We need a compound gear for the slow end of a servo's train: it takes a 4:1 reduction and passes 0.41 N m on at stall, at 133 rpm at most and up to 50 °C.

It runs free on a fixed 1.5 mm steel pin. Heights are from its lower thrust face, which lies on a 4.05 mm wide gear end. A fixed face above, at 8.6 mm, limits its rise to 0.15.

It is driven by a 9-tooth pinion, module 0.4, 20°, 4.73 mm over the tips, 9.3 mm away, from 4.4 to 8.45. On the opposite side it drives a 26-tooth wheel, module 0.55, 15.8 mm over the tips, 11.2 mm away, from −0.6 to 4.4. Above that wheel stands a 6.5 mm shaft on the same axis. On the driving side a neighbour leaves 4.8 mm radius below 4.4.

At stall the pin bends, and the driven teeth bear hardest at their lower end. Quantity: 20,000 a year.

At stall the small end pushes with about 120 N, so the gear is moulded in PA6-GF30, stronger than plain plastics and light.

The 4:1 stage gives a 36-tooth wheel, 15.46 mm over the tips, which passes the 6.5 mm shaft by 0.22 mm. It sits on top, 3.5 mm thick. Below it is a 13-tooth pinion, 8.8 mm across and 4.75 long, which meshes with the driven wheel over 4.4 mm. Its root leaves 2.4 mm of plastic round the bore.

The wheel's flanks are relieved by 0.03 mm at the tips of their lower end, running out over two thirds of the face, because the bent pin loads that end most.

The bore is 1.53 mm. The hub stands 0.2 mm above the rim, so only the hub touches the upper face, and at 8.45 mm high it leaves the 0.15 mm of rise. Three gates lie in dimples of the hub, so their stubs cannot rub.

The part in CadQuery (millimetres):

```python
"""Third gear. Third wheel over the last stage's pinion; it lies on the first gear's pinion"""

from math import acos, copysign, cos, pi, radians, sin, tan
import cadquery as cq

DECK_TOP = 16.2
CENTRES = (8.6, 9.3, 9.3, 11.2)  # stage by stage from the motor to the output
PRESSURE_ANGLE = 20
MODULE = (0.3, 0.35, 0.4, 0.55)
PINION_TEETH = (8, 9, 9, 13)
WHEEL_TEETH = (50, 45, 36, 26)
FACE = (1, 1.6, 3.5, 4.4)
PINION_SHIFT = (0.5, 0.25, 0.52, 0.5)
WHEEL_SHIFT = (-0.82, -0.65, 0.31, 0.49)
PINION_D = (3.23, 4.05, 4.73, 8.8)  # over the tips
WHEEL_D = (15.07, 15.8, 15.46, 15.8)
TIP_CLEARANCE = (0.25, 0.25, 0.2, 0.2)  # modules
PINION_ROUND, WHEEL_ROUND = 0.3, (0.63, 0.63, 0.4, 0.37)  # height of the round roots, in modules; the wheels' blend into their flanks
BACKLASH = (0.04, 0.04, 0.04, 0.055)  # half of it on each gear; with the play on the pins, 1 degree at the output once the nylon has swollen in room air
END_RELIEF, RELIEF_SHARE = (0, 0, 0.03, 0.1), 2 / 3  # off each flank at the tip, none at the root; it runs out over this share of the face
MESH_SIDE = (0, 180, 0, 0)  # where each wheel meets its pinion, in degrees from +x
GAP, END_PLAY = 0.3, 0.15
FACE_GAP = END_PLAY + 0.2
GEAR1_Z = DECK_TOP + GAP
GEAR2_Z = GEAR1_Z + FACE[0] + FACE_GAP
GEAR3_Z = GEAR2_Z + FACE[1] + FACE_GAP
WHEEL3_Z = GEAR3_Z + FACE[3] + FACE_GAP
TRAIN_TOP = WHEEL3_Z + FACE[2] + FACE_GAP
HUB_R = 3.8
DISH = (5.6, 0.9)
GATE_RING, GATE_DIMPLE = (2.8, 4.6, 2.6), (0.7, 0.15)  # gears one to three each have three gates, sunk in dimples of this radius and depth
PIN_BORE = 1.53
PIN_LEAD_IN = 0.15


def turned(profile):
    """Revolves (radius, z) points about the z axis; the profile is closed along the axis."""
    points = [(0, profile[0][1]), *profile, (0, profile[-1][1])]
    return cq.Workplane("XZ").polyline(points).close().revolve(360, (0, 0), (0, 1))


def led_in(radius, z0, z1, lead):
    """Profile of a straight seat with a chamfer at its mouth, z0."""
    return [(radius + lead, z0), (radius, z0 + (lead if z1 > z0 else -lead)), (radius, z1)]


def toothed(z, stage, teeth, shift, tip_d, mate_d, root_round, turn, relief=0):
    """An involute gear's outline at height z, with a tooth at turn degrees from +x; its round roots clear its mate's tips."""
    module, alpha, pitch = MODULE[stage], radians(PRESSURE_ANGLE), 360 / teeth
    base, tip = module * teeth / 2 * cos(alpha), tip_d / 2
    root = CENTRES[stage] - mate_d / 2 - TIP_CLEARANCE[stage] * module
    foot = root + root_round * module
    start = max(base, foot)
    involute = lambda angle: tan(angle) - angle
    at_base = (pi / 2 + 2 * shift * tan(alpha) - BACKLASH[stage] / 2 / module) / teeth + involute(alpha)
    eased = lambda r: relief * (r - start) / (tip - start) / r
    half = lambda r: (at_base - involute(acos(min(base / r, 1))) - eased(r)) * 180 / pi
    point = lambda r, angle: (r * cos(radians(angle)), r * sin(radians(angle)))
    radii = [start + (tip - start) * (k / 4) ** 1.5 for k in range(5)]
    gear = cq.Workplane("XY", origin=(0, 0, z)).moveTo(*point(foot, turn - half(start)))
    for k in range(teeth):
        mid = turn + k * pitch
        if start > foot:
            gear = gear.lineTo(*point(start, mid - half(start)))
        gear = (
            gear.spline([point(r, mid - half(r)) for r in radii[1:]], includeCurrent=True)
            .threePointArc(point(tip, mid), point(tip, mid + half(tip)))
            .spline([point(r, mid + half(r)) for r in radii[-2::-1]], includeCurrent=True)
        )
        if start > foot:
            gear = gear.lineTo(*point(foot, mid + half(start)))
        gear = gear.threePointArc(point(root, mid + pitch / 2), point(foot, mid + pitch - half(start)))
    return gear.close()


def wheel(stage, z, relief=0):
    return toothed(z, stage, WHEEL_TEETH[stage], WHEEL_SHIFT[stage], WHEEL_D[stage], PINION_D[stage], WHEEL_ROUND[stage], MESH_SIDE[stage], relief)


def relieved_wheel(stage, z0, z1):
    """Sections of a wheel whose teeth are full at z0, the mould's parting, and relieved toward z1."""
    knee = z1 - copysign(RELIEF_SHARE * FACE[stage], z1 - z0)
    return [wheel(stage, z0), wheel(stage, knee), wheel(stage, z1, END_RELIEF[stage])]


def pinion(stage, z):
    return toothed(z, stage, PINION_TEETH[stage], PINION_SHIFT[stage], PINION_D[stage], WHEEL_D[stage], PINION_ROUND, MESH_SIDE[stage] + 180 + 180 / PINION_TEETH[stage])


def dimples(ring, z, way):
    """Sinks for a gear's gates, up (1) or down (-1) into its face at z, so that their stubs touch nothing."""
    radius, depth = GATE_DIMPLE
    dimple = turned([(radius, z), (radius - depth, z + way * depth)]).val()
    return cq.Workplane("XY").polarArray(ring, 0, 360, 3).eachpoint(lambda place: dimple.moved(place))


under, height = WHEEL3_Z - GEAR3_Z, TRAIN_TOP - END_PLAY - GEAR3_Z
rim = under + FACE[2]
sections = [section.val() for section in relieved_wheel(2, rim, under)]

result = (
    pinion(3, 0)
    .extrude(under)
    .union(cq.Workplane(obj=cq.Solid.makeLoft(sections, True)))
    .cut(turned([(DISH[0], rim), (DISH[0] - GAP, rim - DISH[1])]))
    .union(turned([(HUB_R, rim - DISH[1]), (HUB_R - GAP, height)]))
    .cut(turned(led_in(PIN_BORE / 2, 0, height, PIN_LEAD_IN)))
    .cut(dimples(GATE_RING[2], height, -1))
)
```
